Design the carrier for battery and power board in a prosthetic forearm. It slides in from the elbow end, along X. The datum is the wrist collar's front face; Y points to the service lid.

- Battery: 52 × 20 × 34 mm (X, Y, Z), 76 g, centred on (73, 0, 0), held by a strap 10 mm wide. It must lift out toward +Y by hand, through the lid's opening: 72 × 38 mm (X, Z), centred on x = 81, z = 0, its long edges at about y = 20.
- Power board: 32 mm in X, 44 mm in Z, underside at y = −7, centred on x = 119, z = −2. Four 2.2 mm tapping screws at ±12.5 and ±18.5 mm.
- Two M3 inserts in the shell face the elbow at x = 45, y = −16.5, z = ±7.5.
- Two shell ribs, about 2.2 mm thick, run along X at y = −17. Near x = 129 their inner edges lie at z = −1.5 ± 22.
- The wrist's four-wire lead passes at y = 1, z = −20.7.
- Everything stays put when the arm is knocked. 400 a year.

A tray, forks, clips and screw posts in one piece would need a mould with several slides. At 400 a year I sinter it in PA12.

The tray has a 1.8 mm floor and 1.5 mm walls, with 0.5 mm round the battery. Notches 14 mm wide in the side walls take the strap. Fingers can't reach the pack's sides there: the lid's opening leaves only (38 − 34) / 2 = 2 mm on each side, about 10 mm above the pack's top. Its lead must not serve as a handle either. So the pack lifts out by a pull tab: a fabric tape 10 mm wide and 0.3 mm thick, sewn closed round the pack inside the strap, with a 25 mm tab in the middle of the top. Once the strap is open, the tab reaches about 25 − 10 = 15 mm out of the opening; otherwise it lies folded under the strap. The tape goes on the pack before the pack goes in. It passes through the strap's notches and raises the pack by only 0.3 mm, so the tray needs no other shape for it.

The inserts lie at the wrist end, where a long driver reaches them from the elbow. A 2.2 mm ear stands there on three gussets. The far end needs no screw: two forks with 3 mm slots slide onto the ribs as the cradle goes in, and stop it from swinging.

The board stands on four 5.5 mm posts with 1.7 mm pilot holes, 3 mm above the floor. Two open clips of 3.3 mm bore, at x = 58 and 92, hold the wrist lead beside the battery.

CAD program (build123d, mm):

```python
"""Battery cradle."""

from build123d import *

SPIGOT = (56, -1.5)
RIB_T = 1.5
RIB_Y = 17
BATTERY, BATTERY_X = (52, 20, 34), 73  # two 103450 cells
POWER_BOARD, POWER_AT = (32, 44, 1.6), (119, -7, -2)
POWER_HOLES = [(-12.5, 18.5), (12.5, 18.5), (-12.5, -18.5), (12.5, -18.5)]
CRADLE_FLOOR, CRADLE_WALL, CRADLE_FORKS, CLIPS, CLIP_AT = 1.8, 1.5, (124, 134), (58, 92), (1, -20.7)
CRADLE_UNDER = -BATTERY[1] / 2 - CRADLE_FLOOR
STRAP_W = 10
CRADLE_FRONT, CRADLE_EAR, CRADLE_SCREWS = BATTERY_X - BATTERY[0] / 2 - 0.5 - CRADLE_WALL, 2.2, [(-16.5, -7.5), (-16.5, 7.5)]
X = Vector(1, 0, 0)
Y = Vector(0, 1, 0)
CUT = Mode.SUBTRACT
SIDES = (-1, 1)


def along(point, way):
    """A place whose Z points along way."""
    return Plane(Vector(point), x_dir=Y if abs(Vector(way).X) > 0.9 else X, z_dir=way).location


def across(x=0):
    """The cross section at x: its x and y are Y and Z, and it extrudes toward +X."""
    return Plane.YZ.offset(x)


def block(x0, x1, y0, y1, z0, z1, mode=Mode.ADD):
    with Locations(((x0 + x1) / 2, (y0 + y1) / 2, (z0 + z1) / 2)):
        Box(abs(x1 - x0), abs(y1 - y0), abs(z1 - z0), mode=mode)


def rod(point, way, d, length, mode=Mode.ADD):
    with Locations(Plane(Vector(point), z_dir=way)):
        Cylinder(d / 2, length, align=(Align.CENTER, Align.CENTER, Align.MIN), mode=mode)


def area(*points, mode=Mode.ADD):
    """A polygon through points in either sense."""
    sense = sum(a[0] * b[1] - a[1] * b[0] for a, b in zip(points, points[1:] + points[:1]))
    Polygon(*(points if sense > 0 else points[::-1]), align=None, mode=mode)


POWER = along(POWER_AT, Y)


def strap_loop(thickness):
    """The way of the strap round battery and cradle floor."""
    height = BATTERY[1] + CRADLE_FLOOR
    with BuildSketch(across(BATTERY_X)) as loop:
        with Locations((-CRADLE_FLOOR / 2, 0)):
            RectangleRounded(height + 2 * thickness, BATTERY[2] + 2 * thickness, 1 + thickness)
            RectangleRounded(height, BATTERY[2], 1, mode=CUT)
    return loop.sketch


x0, x1, floor, half = CRADLE_FRONT + CRADLE_WALL, BATTERY_X + BATTERY[0] / 2 + 0.5, -BATTERY[1] / 2, BATTERY[2] / 2 + 0.5
ear_y, ear_z = CRADLE_SCREWS[1][0] - 3.5, CRADLE_SCREWS[1][1] + 5.5
with BuildPart() as cradle:
    block(CRADLE_FRONT, x1 + CRADLE_WALL, CRADLE_UNDER, 3, -half - CRADLE_WALL, half + CRADLE_WALL)
    block(x0, x1, floor, 3, -half, half, CUT)
    extrude(strap_loop(5), STRAP_W / 2 + 2, both=True, mode=CUT)  # notches for the strap and the pack's pull tape inside it
    for x in CLIPS:  # for the wrist's lead
        rod((x - 2, *CLIP_AT), X, 5.5, 4)
        rod((x - 2, *CLIP_AT), X, 3.3, 4, CUT)
        block(x - 2, x + 2, CLIP_AT[0], 5, CLIP_AT[1] - 1.1, CLIP_AT[1] + 1.1, CUT)
    with BuildSketch(Plane(POWER).offset(floor - POWER_AT[1])):
        RectangleRounded(POWER_BOARD[0] + 6, POWER_BOARD[1], 3)
    extrude(amount=-CRADLE_FLOOR)
    block(CRADLE_FRONT, CRADLE_FRONT + CRADLE_EAR, ear_y, CRADLE_UNDER, -ear_z, ear_z)  # the ear for its screws, with gussets
    with BuildSketch(*[Plane.XY.offset(z) for z in (0.8 - ear_z, 0, ear_z - 0.8)]):
        area((CRADLE_FRONT + CRADLE_EAR, ear_y), (CRADLE_FRONT + 18, CRADLE_UNDER), (CRADLE_FRONT + CRADLE_EAR, CRADLE_UNDER))
    extrude(amount=0.8, both=True)
    for y, z in CRADLE_SCREWS:
        rod((CRADLE_FRONT, y, z), X, 3.6, CRADLE_EAR, CUT)
    for s in SIDES:  # forks ride on two ribs of the shell
        block(*CRADLE_FORKS, -RIB_Y - 3.2, floor, SPIGOT[1] + s * 18.5, SPIGOT[1] + s * 26)
        block(*CRADLE_FORKS, -RIB_Y - RIB_T, RIB_T - RIB_Y, SPIGOT[1] + s * 20.5, SPIGOT[1] + s * 26, CUT)
    for u, v in POWER_HOLES:
        rod((POWER * Pos(u, v)).position, -Y, 5.5, 6.5)
        rod((POWER * Pos(u, v)).position, -Y, 1.7, 6.5, CUT)

result = cradle.part
```
